- Hinged, spring-shut side of a rescue carabiner; carries a locking sleeve.
- Datum: hinge axis; Z toward the tip, Y into the carabiner, X along the hinge.
- Frame tongue: 6.5 mm thick. Frame nose: bulb 9 mm wide, Z 66.5 to 73, on a 5 mm neck; back face at Y 3. It enters from outside and must stay free while the frame spreads 1.9 mm.
- Rivet: 4.95 mm shank to X −6.6, 3 mm tail beyond, spread to 4.5 mm; 5.95 mm head from X 7.2 outward.
- Closing spring: 9 mm outside, Z 17.8 to 59. Below it a 4 mm thick pusher leans up to 28° inward.
- Sleeve bores: 21 mm near the hinge, 16 mm from Z 50.
- Lift spring, 17.8 mm inside, stands at Z 15. A twist spring, 16.4 mm inside, hooks in at Z 38.5, to 5.8 mm from the axis.
- Loads: 8 kN tension, 11 kN across the middle.
- 4,000 a year, outdoors.

Nearly everything here is round about one axis, so I turn the gate from 7075-T6 bar, then drill, mill and anodise it. The body is 15.8 mm, which passes the 16 mm guide bore. With the 9.5 mm spring bore, its plastic moment is about 257 N·m; 11 kN in the middle of a 70 mm span asks 192 N·m.

A 20.8 mm collar from Z 7 to 15 seats the lift spring and guides the sleeve close to the hinge. Everything above it is slimmer, so springs and sleeve go on from the tip.

The nose fits a keyhole pocket, 10.2 mm wide with a 5.5 mm slot, open outward and closed at Y 3. Its shoulders leave the bulb 2.75 mm of travel. A groove runs from the pocket down to Z 38.5, so the twist spring's hook can slide into place.

The fork is 6.8 mm wide. Its root slants 15°, rising inward to clear the leaning pusher. The rivet's head gets a recess in one cheek, and its tail a countersink in the other.

CAD program (FreeCAD, mm):

```python
"""Gate."""

from math import cos, radians, tan
import FreeCAD as App
import Part
from FreeCAD import Vector

NOSE_BACK = 3
HINGE_D = 5
GATE_D, GATE_TIP, GATE_TIP_R, FORK_W = 15.8, 81.5, 2, 6.8
SLOT_W, POCKET_W, POCKET_FLOOR, POCKET_TOP, POCKET_R = 5.5, 10.2, 62, 75.5, 4  # the bulb is free up to 1.1 kN on the frame
LEAD_ANGLE, LEAD_APEX, LEAD_FROM = 60, -1, 68  # chamfers on the slot's mouth centre the gate on the neck
GATE_END, FORK_ROOT, FORK_SLANT = -8.5, 14.2, 15  # the root rises toward the inside, to clear the pusher
COLLAR_D, COLLAR_FROM, COLLAR_TO = 20.8, 7, 15  # guides the sleeve close to the rivet, and seats the lift spring
BORE_D, BORE_TO, BORE_POINT = 9.5, 59, 140  # for the gate spring
GROOVE_W, GROOVE_DEPTH, GROOVE_FROM = 2.5, 2.2, 38.5  # the twist spring's hook sits at its end
EDGE, BREAK = 0.5, 0.3  # chamfers and small fillets
RECESS_D = 6.2
RECESS_FLOOR = 6.9
SHOULDER = -6.6
TAIL_HOLE = 3
TAIL_FROM = -7.1

X, Z = Vector(1, 0, 0), Vector(0, 0, 1)


def mirrored(corners):
    """The other half of an outline, running on in the same sense."""
    return [(-u, v) for u, v in corners[::-1]]


def point(diameter, angle):
    """The length of a drill's point."""
    return diameter / 2 / tan(radians(angle / 2))


def upright(corners, y=0):
    """Points (x, z) set in the upright plane at y."""
    return [Vector(u, y, v) for u, v in corners]


def edges_along_y(shape, low, high):
    """The straight edges along y whose centres lie between two heights."""
    return [e for e in shape.Edges
            if abs(e.tangentAt(e.FirstParameter).y) > 0.99 and low < e.CenterOfMass.z < high]


POCKET_SIDE = [(POCKET_W / 2, POCKET_FLOOR), (POCKET_W / 2, POCKET_TOP - (POCKET_W - SLOT_W) / 2),
               (SLOT_W / 2, POCKET_TOP), (SLOT_W / 2, GATE_TIP + 4)]
KEYHOLE = mirrored(POCKET_SIDE) + POCKET_SIDE

lower = upright([
    (0, GATE_END),
    (GATE_D / 2 - EDGE, GATE_END),
    (GATE_D / 2, GATE_END + EDGE),
    (GATE_D / 2, COLLAR_FROM - (COLLAR_D - GATE_D) / 2),
    (COLLAR_D / 2, COLLAR_FROM),
    (COLLAR_D / 2, COLLAR_TO - BREAK),
    (COLLAR_D / 2 - BREAK, COLLAR_TO),
    (GATE_D / 2 + EDGE, COLLAR_TO),
])
half = cos(radians(45))
root_mid, root_end, tip_start, tip_mid, tip_end, top = upright([
    (GATE_D / 2 + EDGE * (1 - half), COLLAR_TO + EDGE * (1 - half)),
    (GATE_D / 2, COLLAR_TO + EDGE),
    (GATE_D / 2, GATE_TIP - GATE_TIP_R),
    (GATE_D / 2 - GATE_TIP_R * (1 - half), GATE_TIP - GATE_TIP_R * (1 - half)),
    (GATE_D / 2 - GATE_TIP_R, GATE_TIP),
    (0, GATE_TIP),
])
profile = Part.Wire(Part.makePolygon(lower).Edges + [
    Part.Arc(lower[-1], root_mid, root_end).toShape(),
    Part.LineSegment(root_end, tip_start).toShape(),
    Part.Arc(tip_start, tip_mid, tip_end).toShape(),
    Part.LineSegment(tip_end, top).toShape(),
    Part.LineSegment(top, lower[0]).toShape(),
])
body = Part.Face(profile).revolve(Vector(0, 0, 0), Z, 360)

bore = Part.makeCylinder(BORE_D / 2, BORE_TO - GATE_END, Vector(0, 0, GATE_END)).fuse(
    Part.makeCone(BORE_D / 2, 0, point(BORE_D, BORE_POINT), Vector(0, 0, BORE_TO))
)

fork = (
    Part.makeBox(FORK_W, 2 * COLLAR_D, 2 * COLLAR_D, Vector(-FORK_W / 2, -COLLAR_D, -2 * COLLAR_D))
    .rotated(Vector(0, 0, 0), X, FORK_SLANT)
    .translated(Vector(0, 0, FORK_ROOT))
)

keyhole = Part.makePolygon(upright(KEYHOLE + KEYHOLE[:1], NOSE_BACK))
pocket = Part.Face(keyhole).extrude(Vector(0, -GATE_D, 0))
pocket = pocket.makeFillet(2, edges_along_y(pocket, POCKET_TOP - 0.1, POCKET_TOP + 0.1))
pocket = pocket.makeFillet(POCKET_R, edges_along_y(pocket, POCKET_FLOOR - 1, POCKET_TOP - 1))

a, b, c, d, low_end, high_end = upright([
    (-GROOVE_W / 2, GROOVE_FROM),
    (GROOVE_W / 2, GROOVE_FROM),
    (GROOVE_W / 2, POCKET_FLOOR),
    (-GROOVE_W / 2, POCKET_FLOOR),
    (0, GROOVE_FROM - GROOVE_W / 2),
    (0, POCKET_FLOOR + GROOVE_W / 2),
], GROOVE_DEPTH - GATE_D / 2)
slot = Part.Wire([
    Part.Arc(a, low_end, b).toShape(),
    Part.LineSegment(b, c).toShape(),
    Part.Arc(c, high_end, d).toShape(),
    Part.LineSegment(d, a).toShape(),
])
groove = Part.Face(slot).extrude(Vector(0, -GATE_D, 0))

lead_half = GATE_D * tan(radians(LEAD_ANGLE / 2))
apex = Vector(0, LEAD_APEX, LEAD_FROM)
lead = Part.Face(Part.makePolygon([
    apex,
    apex + Vector(-lead_half, -GATE_D, 0),
    apex + Vector(lead_half, -GATE_D, 0),
    apex,
])).extrude(Vector(0, 0, GATE_TIP - LEAD_FROM))

hinge = Part.makeCylinder(HINGE_D / 2, GATE_D / 2 - SHOULDER, Vector(SHOULDER, 0, 0), X)
recess = Part.makeCylinder(RECESS_D / 2, GATE_D / 2 - RECESS_FLOOR, Vector(RECESS_FLOOR, 0, 0), X)

tail = Part.makeCylinder(TAIL_HOLE / 2, GATE_D, Vector(-GATE_D / 2, 0, 0), X)
sink_r = TAIL_HOLE / 2 + GATE_D / 2 + TAIL_FROM
sink = Part.makeCone(sink_r, 0, sink_r, Vector(-GATE_D / 2, 0, 0), X)

result = body
for tool in (bore, fork, pocket, groove, lead, hinge, recess, tail, sink):
    result = result.cut(tool)
result = result.removeSplitter()
Part.show(result)
```
